A 60 mm servo motor is bolted to its machine by this piece, which also holds the front bearing. Measured rearward from the mounting face, the machine has a 50 mm pilot bore for a 3 mm high pilot, four M5 screws on a 70 mm circle with heads behind, and an opening 32 mm wide to -10 mm; a 14 mm shaft land passes through, and an optional 14 x 22 x 4 lip seal must fit round it. The 35 x 11 mm bearing lies from 1 to 12 mm, free to slide, with a wave spring in the 1.5 mm ahead of it. The housing meets it at 11 mm with a 55 mm bore, a 2 mm dowel standing out 3 mm at (27.3, 13.5), and four M3 screws at (±16, ±26.3) that reach forward to 6 mm; the cast winding starts at 14.3 mm. The bearing loads it with 274 N, the motor with 3.05 N m, in water jets (IP65, which leaves out the shaft exit); 20,000 are needed yearly.

At 20,000 a year a die-casting in A380 pays, with stock left only where the lathe must cut, such as mounting face, pilot, seal seat, bearing seat and housing spigot.

The ears under the M5 heads are 6 mm thick. Behind them the neck is recessed, so heads and key pass. A boss 28 mm across reaches 7 mm forward and holds a seat 22 mm wide and 5 mm deep for the lip seal, inside the machine's opening.

The bearing seat is 35.02 mm, so the outer ring can slide under its spring. A hub of 20 mm radius surrounds it. The space between hub and rim is hollow to save metal and to clear the end turns, and four 2.4 mm ribs at 45 degrees lead the bearing load toward the mounting screws.

The spigot is 54.95 mm across and 3 mm long. Its groove leaves 0.8 mm for a 1 mm O-ring, a 20% squeeze. Threads 6.2 mm deep take the tie screws, and a 2.1 mm hole clears the dowel.

CAD program (build123d, mm):

```python
"""Front flange."""

import math
from build123d import *

FRAME, CORNER_CHAMFER, RECESS_R, EDGE_R = 60, 3, 5.5, 1.5
BOLT_CIRCLE, BOLT_HOLE, BOLT_SINK = 70, 5.5, 6.3  # metric servo flange: PCD 70, four M5, pilot 50 h7
PILOT_D, PILOT_H = 50, 3
BOSS_D, BOSS_H = 28, 7
EAR_Z = 6
HOUSING_Z = 11
TIE_X = 16
TIE_Y = 26.3
DRAFT, CORE_DRAFT, STOCK, LEAD_IN = 1.2, 3, 0.5, 0.3
BORE_D = 55
SPIGOT_PLAY = 0.05
SPIGOT_L = 3
CAVITY_R = 25.3
CAVITY_CHAMFER = 1.1  # keeps the flange 2 from the end turns
GROOVE_DEPTH, GROOVE_W, GROOVE_FROM = 0.8, 1.4, 0.5
DOWEL_OUT = 3
DOWEL_HOLE = 2.1
DOWEL_PLACE = (27.3, 13.5)
SEAL_SEAT_D, SEAL_SEAT_L, SHAFT_HOLE = 22, 5, 14.6  # empty seat for the optional lip seal 14 x 22 x 4
FRONT_HUB_R, FRONT_FLOOR_Z, RIB_W, RIB_Z = 20, 2, 2.4, 9
PITCH = {2: 0.4, 2.5: 0.45, 3: 0.5}
TIE_TAP = 6.2
FRONT_BEARING, FRONT_BEARING_Z = (15, 35, 11, 21.4), 1  # 6202
SEAT_PLAY = 0.02
SPRING_ROOM = 1.5
HANGING = (Align.CENTER, Align.CENTER, Align.MAX)


def polar(radius, angle):
    return radius * math.cos(math.radians(angle)), radius * math.sin(math.radians(angle))


def slope(length, angle=CORE_DRAFT):
    return length * math.tan(math.radians(angle))


def four(x, y):
    return [(x, y), (-x, y), (-x, -y), (x, -y)]


BOLT_PLACES = four(*polar(BOLT_CIRCLE / 2, 45))
TIE_PLACES = four(TIE_X, TIE_Y)


def half_section(points, rounded=(), radius=1):
    """A sketch to revolve about z, through (r, z) points; those named in rounded are filleted."""
    with BuildSketch(Plane.XZ) as section:
        with BuildLine():
            Polyline(points, close=True)
        make_face()
        if rounded:
            fillet([section.vertices().sort_by_distance(points[k])[0] for k in rounded], radius)
    return section.sketch


def frame_outline(width, z):
    """The square whose recessed corners let a key reach the mounting screws."""
    notch = FRAME - BOLT_PLACES[0][0] + RECESS_R
    with BuildSketch(Plane.XY.offset(z)) as outline:
        Rectangle(width, width)
        with Locations(*four(FRAME, FRAME)):
            RectangleRounded(2 * notch, 2 * notch, RECESS_R, mode=Mode.SUBTRACT)
        fillet([v for v in outline.vertices() if max(abs(v.X), abs(v.Y)) > width / 2 - 0.01], EDGE_R)
    return outline.sketch


def spigot_line(z, way, bore=BORE_D):
    """A spigot with its O-ring groove, from the shoulder at z to its tip."""
    r, root = (bore - SPIGOT_PLAY) / 2, bore / 2 - GROOVE_DEPTH
    line = [(r, 0), (r, GROOVE_FROM), (root, GROOVE_FROM), (root, GROOVE_FROM + GROOVE_W), (r, GROOVE_FROM + GROOVE_W),
            (r, SPIGOT_L - LEAD_IN), (r - LEAD_IN, SPIGOT_L)]
    return [(radius, z + way * along) for radius, along in line]


def drill_depth(thread, depth):
    return depth + 2 * PITCH[thread]


def tapped_hole(thread, depth):
    """A blind thread down from z = 0, with its tap drill and point."""
    core, floor = (thread - PITCH[thread]) / 2, drill_depth(thread, depth)
    with BuildPart() as hole:
        revolve(half_section([(0, 0), (thread / 2, 0), (thread / 2, -depth), (core, -depth), (core, -floor), (0, -floor - 0.6 * core)]), Axis.Z)
    return hole.part


def blind_hole(diameter, depth):
    """A plain hole down from z = 0, with its lead-in and the drill's point."""
    r = diameter / 2
    with BuildPart() as hole:
        revolve(half_section([(0, 0), (r + LEAD_IN, 0), (r, -LEAD_IN), (r, -depth), (0, -depth - 0.6 * r)]), Axis.Z)
    return hole.part


def flange_casting():
    seat, tip, hub_top = FRONT_BEARING[1] / 2 - 0.3, HOUSING_Z + SPIGOT_L + STOCK, FRONT_HUB_Z + STOCK
    seat_floor, seal_floor = FRONT_BEARING_Z - SPRING_ROOM + STOCK, SEAL_SEAT_L - BOSS_H - STOCK
    pilot, boss, seal, hole = PILOT_D / 2 + STOCK, BOSS_D / 2 + STOCK, SEAL_SEAT_D / 2 - STOCK, SHAFT_HOLE / 2 - STOCK
    with BuildPart() as casting:
        with Locations((0, 0, EAR_Z)):
            Box(FRAME + 6, FRAME + 6, EAR_Z + STOCK, align=HANGING)
        extrude(frame_outline(FRAME + 0.1, EAR_Z), HOUSING_Z + STOCK - EAR_Z, taper=DRAFT)
        fillet([e for e in casting.edges().filter_by_position(Axis.Z, EAR_Z - 0.01, EAR_Z + 0.01)
                if max(abs(e.center().X), abs(e.center().Y)) < FRAME / 2 + 1], 0.8)
        with BuildSketch(Plane.XY.offset(EAR_Z)) as square:
            Rectangle(FRAME, FRAME)
            chamfer(square.vertices(), CORNER_CHAMFER)
        extrude(amount=EAR_Z + 1, both=True, taper=DRAFT, mode=Mode.INTERSECT)
        # pilot, seal boss and spigot
        revolve(half_section([(0, -BOSS_H - STOCK), (boss - 0.1, -BOSS_H - STOCK), (boss + 0.1, -PILOT_H - STOCK), (pilot - 0.1, -PILOT_H - STOCK),
                              (pilot + 0.1, 0), (BORE_D / 2 + STOCK + 0.1, HOUSING_Z), (BORE_D / 2 + STOCK - 0.1, tip), (0, tip)], [2], 0.8), Axis.Z)
        revolve(half_section([(CAVITY_R, tip), (CAVITY_R - slope(tip - FRONT_FLOOR_Z), FRONT_FLOOR_Z), (FRONT_HUB_R + slope(hub_top - FRONT_FLOOR_Z), FRONT_FLOOR_Z),
                              (FRONT_HUB_R, hub_top), (seat, hub_top), (seat - slope(hub_top - seat_floor), seat_floor), (hole + 0.1, seat_floor),
                              (hole - 0.2, seal_floor), (seal - 0.2, seal_floor), (seal + 0.2, -BOSS_H - STOCK), (0, -BOSS_H - STOCK), (0, tip)], [1, 2, 5, 8]),
                Axis.Z, mode=Mode.SUBTRACT)
        with BuildSketch(Plane.XY.offset(RIB_Z)):
            with PolarLocations((FRONT_HUB_R + CAVITY_R) / 2, 4, 45):
                Rectangle(CAVITY_R - FRONT_HUB_R + 1, RIB_W)
        extrude(amount=FRONT_FLOOR_Z - 0.5 - RIB_Z, taper=-CORE_DRAFT)
    return casting.part


FLANGE_FRONT_LINE = [(BOSS_D / 2 - 0.5, -BOSS_H), (BOSS_D / 2, 0.5 - BOSS_H), (BOSS_D / 2, -PILOT_H),
                     (PILOT_D / 2 - 0.5, -PILOT_H), (PILOT_D / 2, 0.5 - PILOT_H), (PILOT_D / 2, 0)]
SEAL_SEAT_LINE = [(SEAL_SEAT_D / 2 + 0.5, -BOSS_H), (SEAL_SEAT_D / 2, 0.5 - BOSS_H), (SEAL_SEAT_D / 2, SEAL_SEAT_L - BOSS_H),
                  (SHAFT_HOLE / 2, SEAL_SEAT_L - BOSS_H), (SHAFT_HOLE / 2, FRONT_BEARING_Z)]
FRONT_SEAT_R = (FRONT_BEARING[1] + SEAT_PLAY) / 2
FRONT_HUB_Z = FRONT_BEARING_Z + FRONT_BEARING[2]
FRONT_SEAT_LINE = [(FRONT_SEAT_R + 0.5, FRONT_HUB_Z), (FRONT_SEAT_R, FRONT_HUB_Z - 0.5), (FRONT_SEAT_R, FRONT_BEARING_Z - SPRING_ROOM)]
CAVITY_LINE = [(CAVITY_R + CAVITY_CHAMFER, HOUSING_Z + SPIGOT_L), (CAVITY_R - CAVITY_CHAMFER, HOUSING_Z + SPIGOT_L - 2 * CAVITY_CHAMFER)]

with BuildPart() as flange:
    add(flange_casting())
    # mounting face, pilot and boss; seal seat and shaft hole
    revolve(half_section([*FLANGE_FRONT_LINE, (FRAME, 0), (FRAME, -10), (0, -10), (0, FRONT_BEARING_Z), *SEAL_SEAT_LINE[::-1]]), Axis.Z, mode=Mode.SUBTRACT)
    # joint face and spigot; hub face and bearing seat
    revolve(half_section([(FRAME, HOUSING_Z), *spigot_line(HOUSING_Z, 1), *CAVITY_LINE, (FRONT_HUB_R + 2, FRONT_HUB_Z),
                          *FRONT_SEAT_LINE, (0, FRONT_SEAT_LINE[-1][1]), (0, 20), (FRAME, 20)]), Axis.Z, mode=Mode.SUBTRACT)
    with Locations(*[(x, y, EAR_Z) for x, y in BOLT_PLACES]):
        CounterSinkHole(BOLT_HOLE / 2, BOLT_SINK / 2, counter_sink_angle=90)
    tie_hole, dowel_hole = tapped_hole(3, TIE_TAP), blind_hole(DOWEL_HOLE, DOWEL_OUT + 0.5)
    with Locations((*DOWEL_PLACE, HOUSING_Z)):
        add(dowel_hole, mode=Mode.SUBTRACT)
    with Locations(*[(x, y, HOUSING_Z) for x, y in TIE_PLACES]):
        add(tie_hole, mode=Mode.SUBTRACT)

result = flange.part
```
